- Rear board of a shallow drawer for hand instruments. It ties the two sides together and meets the cabinet's back when the drawer is shut.
- The drawer is 276 mm wide over its sides and moves in an opening 30 mm high.
- Each side is 8 mm thick and ends in one dovetail, centred 18 mm above the drawer's lower edge: 8 mm long, 11.9 mm wide at its tip, sloped 8 degrees and half-round toward the drawer's inside.
- The bottom panel is 4 mm thick and 267 mm wide, with its underside 5 mm up. It needs support along this edge, up to 4 mm deep.
- Carries part of 1 kg, and the knock of closing.
- 300 a year.

The tails should not show from behind or strike the cabinet's back, so the joint is half-blind: 12 mm of oak takes sockets 8 mm deep and keeps 4 mm closed behind them. The sockets are 12 mm wide, open at the ends of the board and round on the inside, as one pass of the cutter leaves them.

The board is 276 mm long and 29 mm high, which leaves 1 mm in the opening.

The groove for the bottom is 4.1 mm high and 4 mm deep. It stops 2.5 mm short of each end, so it cannot be seen from the side, yet it is 271 mm long, and its round ends stay clear of the panel's square corners.

The model, in OpenSCAD:

```openscad
// Inner back.

$fn = 96;
eps = 0.01;

// the whole case, and its deep left part
WIDTH = 800;
BAY = 500;
SIDE = 22;
OPENING = WIDTH - SIDE - BAY;
FIT = 0.1;
GAP = 1;
DRAWER_SIDE = 8;
DRAWER_BACK = 12;
BOTTOM_T = 4;
BOTTOM_Z = 5;
GROOVE = 4;
// half-blind machine dovetails
TAIL_W = 12;
TAIL_L = 8;
TAIL_ANGLE = 8;
TAIL_ENDS = [18, 10];
TAIL_PITCH = 26;
NEST_OPENING = 30;
INNER_WIDTH = OPENING - 2 * GAP;
INNER_HEIGHT = NEST_OPENING - GAP;

half = INNER_WIDTH / 2;
end = half - DRAWER_SIDE + GROOVE + 1.5;

// The heights of a corner's dovetails.
function tails(height) =
    let (
        first = TAIL_ENDS[0],
        span = height - TAIL_ENDS[0] - TAIL_ENDS[1],
        gaps = round(span / TAIL_PITCH)
    )
    [for (k = [0 : gaps]) first + span * k / max(gaps, 1)];

// A tail's socket, from its root at z = 0: it runs out along x, and is round
// toward the drawer's inside, as the cutter leaves it.
module dovetail(width) {
    tip = width / 2;
    depth = TAIL_L + eps;
    hull()
        for (x = [0, DRAWER_SIDE])
            translate([x, 0, -eps])
                cylinder(h = depth, r1 = tip - depth * tan(TAIL_ANGLE), r2 = tip);
}

module slot(length, width) {
    hull()
        for (x = [-1, 1])
            translate([x * (length - width) / 2, 0])
                circle(d = width);
}

difference() {
    translate([-half, 0, 0])
        cube([INNER_WIDTH, INNER_HEIGHT, DRAWER_BACK]);

    for (y = tails(INNER_HEIGHT), m = [0, 1])
        mirror([m, 0, 0])
            translate([half - DRAWER_SIDE + TAIL_W / 2, y, 0])
                dovetail(TAIL_W);

    // groove
    translate([0, BOTTOM_Z + (BOTTOM_T + FIT) / 2, -eps])
        linear_extrude(GROOVE + eps)
            slot(2 * end, BOTTOM_T + FIT);
}
```
